Users scan a microscope slide fore and aft with this knob, which hangs below the stage on a steel barrel 11 mm in diameter. Take the barrel's lower end as datum. That end is chamfered to 10.4 mm, and the knob is pushed on over it from below; the barrel is knurled where the knob sits. A wave washer bears on that end, and under it a fixed disc of 14 mm diameter reaches 4.8 mm below the datum; the disc is adjusted from below with a pin spanner. A second, smaller knob, 22.5 mm across, starts 12.7 mm below the datum and turns separately; it is pressed on last, once the disc is set. Above, there is free space for more than 30 mm. Turning normally takes about 38 N mm, and a hard twist at the stop reaches 200 N mm. Fingers may be wet or gloved, and the knob is wiped with 70% ethanol. The order is 20,000 a year.

The knob is an inverted cup: its skirt hides washer and disc, and its 21 mm mouth lets the pin spanner in until the smaller knob covers it. It reaches 12 mm below the datum, 0.7 mm short of the smaller knob, and 8.5 mm above.

At 26 mm across, the normal 38 N mm is only 3 N at the rim. Twenty flutes, 0.7 mm deep, give wet fingers a hold. The outside tapers to 25 mm, which also frees it from the mould.

Inside stands a hub with a 3 mm press length at 10.97 mm on the 11 mm barrel. This lies at the top, where the barrel enters, led by its own chamfer; below it the bore widens to 11.3 mm. The barrel's knurl bites into the plastic and takes the hard twist of 200 N mm, which is 36 N at its surface. The hub ends 0.5 mm above the barrel's end, so the washer rubs on steel and not on plastic.

Moulded ABS suits the quantity. Hub wall and skirt wall under the flutes are both close to 1.8 mm and the top is 2.5 mm, so it cools evenly. The bore shuts off at the top and needs no drilling.

The model, in FreeCAD:

```python
"""Y knob, as it hangs: z points up, and the barrel's lower end, the datum, is at z = 90."""

import FreeCAD as App
import Part
from FreeCAD import Vector
from math import cos, radians, sin


def polar(r, angle, z):
    return Vector(r * cos(radians(angle)), r * sin(radians(angle)), z)


PRESS = 0.03  # the bore is this much under the barrel's 11 mm; the knurl is on the barrel


def turned(*profile):
    """Corners (diameter, z), revolved about the z axis."""
    points = [Vector(d / 2, 0, z) for d, z in profile]
    face = Part.Face(Part.makePolygon(points + points[:1]))
    return face.revolve(Vector(0, 0, 0), Vector(0, 0, 1), 360)


def fluted(d0, d1, start, end, ribs, depth):
    """A ribbed knob that tapers from d0 at start to d1 at end."""
    def star(d, z):
        steps = ((-0.32, depth), (-0.22, 0), (0.22, 0), (0.32, depth))
        points = [polar(d / 2 - drop * d / d0, (k + s) * 360 / ribs, z) for k in range(ribs) for s, drop in steps]
        return Part.makePolygon(points + points[:1])
    return Part.makeLoft([star(d0, start), star(d1, end)], True, True)


knob = fluted(26, 25, 78, 97.5, 20, 0.7)
knob = knob.fuse(turned((0, 97), (23.5, 97), (23, 98.5), (0, 98.5)))
knob = knob.cut(turned((0, 78), (21, 78), (20.2, 96), (15, 96), (14.8, 90.5), (11.3, 90.5), (11.1, 95), (11 - PRESS, 95.5), (11 - PRESS, 98.5), (0, 98.5)))

result = knob
Part.show(result)
```
